Four struts hold the nozzle of an underwater thruster to its motor pod. This is the inner half of one. Heights in mm above the floor of its socket.
- Socket: 10 bore, 20 deep, square to the shaft, in aluminium.
- An M5 screw, parallel to the shaft, crosses the socket at height 4. It also holds the bearing housing, and needs a thread here.
- Outer half: a tube 12 across, with a 9 mm counterbore 3 deep. It starts on the socket's axis at 57.5 and leans 30° toward the nozzle. An M6 screw down the tube ends 6.5 beyond the tube's end.
- Load: 110 N along the shaft, 44.7 up the tube.
- The strut must not turn in its socket.
- Seawater, in the propeller's inflow.
- 1,200 a year.

The load acts 96 mm above the floor, so 76 mm outside the socket. Taken as a plain cantilever, the 10 mm foot bends at 110 × 76 / 98 = 85 MPa, which 316 bar carries without any coating. Above the pod the post swells to 12 mm to match the tube.

It is turned, then cut at 30° to give a flat face square to the tube. On that face a spigot 2.5 mm long presses into the counterbore and lines the halves up.

The M6 hole follows the tube's axis and runs out through the post's side, so it can be tapped right through. Spigot and post together give the screw up to 9 mm of thread. A small drilling takes off the knife edge where the hole comes out.

The foot is 9.98 mm across with an M5 cross thread at height 4. The one screw pulls on it as on a cross dowel, and so holds the strut down and sets its direction.

The model, in CadQuery:

```python
"""Strut post. z = 0 under its foot; the top leans toward +x, and the knee's tapped hole runs out through its side."""

import math
import cadquery as cq

STRUT_D = 12
STRUT_LEAN = 30
KNEE_R = 98
POST_FOOT_D, POST_NECK_R, POST_TAPER_L = 10, 62.5, 6
POST_SEAT_R = 40.5  # the foot stands 20 deep on its socket's floor, and a screw of the bearing housing runs through it as through a cross dowel
SPIGOT_D = 9
SPIGOT_L = 2.5
SPIGOT_PRESS = 0.03
STRUT_SCREW = 6
NICK_D, NICK_R, NICK_DEPTH = 5, 92.5, 2  # a drilling takes off the knife edge where the knee's hole runs out
CARTRIDGE_SCREW_R = 44.5
SLIP = 0.02
EDGE = 0.5
LEAN = cq.Vector(math.cos(math.radians(STRUT_LEAN)), math.sin(math.radians(STRUT_LEAN)))  # a strut's outer leg, as (radial, along)

knee = cq.Plane(origin=(0, 0, KNEE_R - POST_SEAT_R), xDir=(0, 1, 0), normal=(LEAN.y, 0, LEAN.x))
foot, neck, top = (POST_FOOT_D - SLIP) / 2, POST_NECK_R - POST_SEAT_R, KNEE_R - POST_SEAT_R + STRUT_D / 2

post = (
    cq.Workplane("XZ")
    .polyline([(0, 0), (foot - EDGE, 0), (foot, EDGE), (foot, neck), (STRUT_D / 2, neck + POST_TAPER_L), (STRUT_D / 2, top), (0, top)])
    .close()
    .revolve(360, (0, 0), (0, 1))
)
above_knee = cq.Workplane(knee).circle(STRUT_D).extrude(STRUT_D)
spigot = cq.Workplane(knee).circle((SPIGOT_D + SPIGOT_PRESS) / 2).extrude(SPIGOT_L)
knee_hole = cq.Workplane(knee).circle(STRUT_SCREW / 2).extrude(2 * STRUT_D, both=True)
cross_hole = (
    cq.Workplane("YZ", origin=(0, 0, CARTRIDGE_SCREW_R - POST_SEAT_R))
    .circle(5 / 2)
    .extrude(STRUT_D / 2, both=True)
)
nick = (
    cq.Workplane("YZ", origin=(-STRUT_D / 2, 0, NICK_R - POST_SEAT_R))
    .circle(NICK_D / 2)
    .extrude(NICK_DEPTH, both=True)
)

result = post.cut(above_knee).union(spigot).cut(knee_hole).cut(cross_hole).cut(nick)
```
